- A technician removes this part with a screwdriver to change a motor's carbon brush. In service it keeps the brush in and presses its terminal onto a live brass guide.
- Heights run outward from the motor's axis.
- Guide: M9 x 0.5 internal thread from 20.8 to 24.5 mm, with a 10 mm countersunk mouth.
- Terminal: 7.8 mm disc, its top at 20 mm. It carries 3.2 A, and 30 A for 50 ms, so it must always be clamped.
- Round the guide's mouth, an insulating rim with an 11 mm bore rises to 25.5 mm.
- The guide is at up to 75 V, and fingers can reach the outside.
- Hot brush gear, carbon dust, repeated use.
- 20,000 a year.

The cap must insulate, and keep its clamping force next to hot brush gear. A thermoplastic would creep there, so it is moulded in phenolic. The fine thread is chased afterwards on a lathe.

Its foot, at 20 mm, presses on the terminal. The thread overlaps the guide's by 2.9 mm, almost six turns. The head's underside stays at 25 mm, 0.5 mm above the guide's rim. If the head touched first, the terminal could be left loose and would burn at 30 A.

A plain neck, 8.2 mm across and 1.3 mm long, ends the thread below the head. The head is 10.6 mm across, so it sits partly inside the 11 mm rim and covers the live thread. It is 1.5 mm thick, with a screwdriver slot 7.5 mm long, 1.2 mm wide and 1.2 mm deep. A chamfer at the foot helps the thread to start.

The part in build123d (millimetres):

```python
"""Brush cap."""

from build123d import *

CAST_R = 0.8  # half_section's default radius; no corner of this cap uses it
DRAFT = 3  # degrees, on short cores and pockets
TERMINAL = (7.8, 0.5)
GUIDE_FLOOR = 19.5
GUIDE_TOP = 24.5
CAP_THREAD = (9, 0.5)  # M9 x 0.5, six turns
CAP_NECK = (8.2, 1.3)
CAP_HEAD_D = 10.6
CAP_UNDER = GUIDE_TOP + 0.5  # the head stays clear by twice the scatter, so that the foot always clamps the terminal
CAP_TOP = 26.5
CAP_SLOT = (7.5, 1.2, 1.2)


def half_section(points, rounded=(), radius=CAST_R):
    """A sketch of (radius, z) corners, to be revolved about z; the corners counted in rounded get the radius."""
    with BuildSketch(Plane.XZ) as section:
        Polygon(*points, align=None)
        if rounded:
            fillet([section.vertices().sort_by_distance((*points[k], 0))[0] for k in rounded], radius)
    return section.sketch


CAP_FOOT = GUIDE_FLOOR + TERMINAL[1]
CAP_NECK_Z = CAP_UNDER - CAP_NECK[1]

thread, neck = CAP_THREAD[0] / 2, CAP_NECK[0] / 2
with BuildPart() as cap:
    revolve(half_section([(0, CAP_FOOT), (thread - 0.4, CAP_FOOT), (thread, CAP_FOOT + 0.4), (thread, CAP_NECK_Z), (neck, CAP_NECK_Z), (neck, CAP_UNDER),
                          (CAP_HEAD_D / 2, CAP_UNDER), (CAP_HEAD_D / 2 - 0.05, CAP_TOP), (0, CAP_TOP)]), Axis.Z)
    with BuildSketch(Plane.XY.offset(CAP_TOP)):
        SlotOverall(*CAP_SLOT[:2])
    extrude(amount=-CAP_SLOT[2], taper=DRAFT, mode=Mode.SUBTRACT)

result = cap.part
```
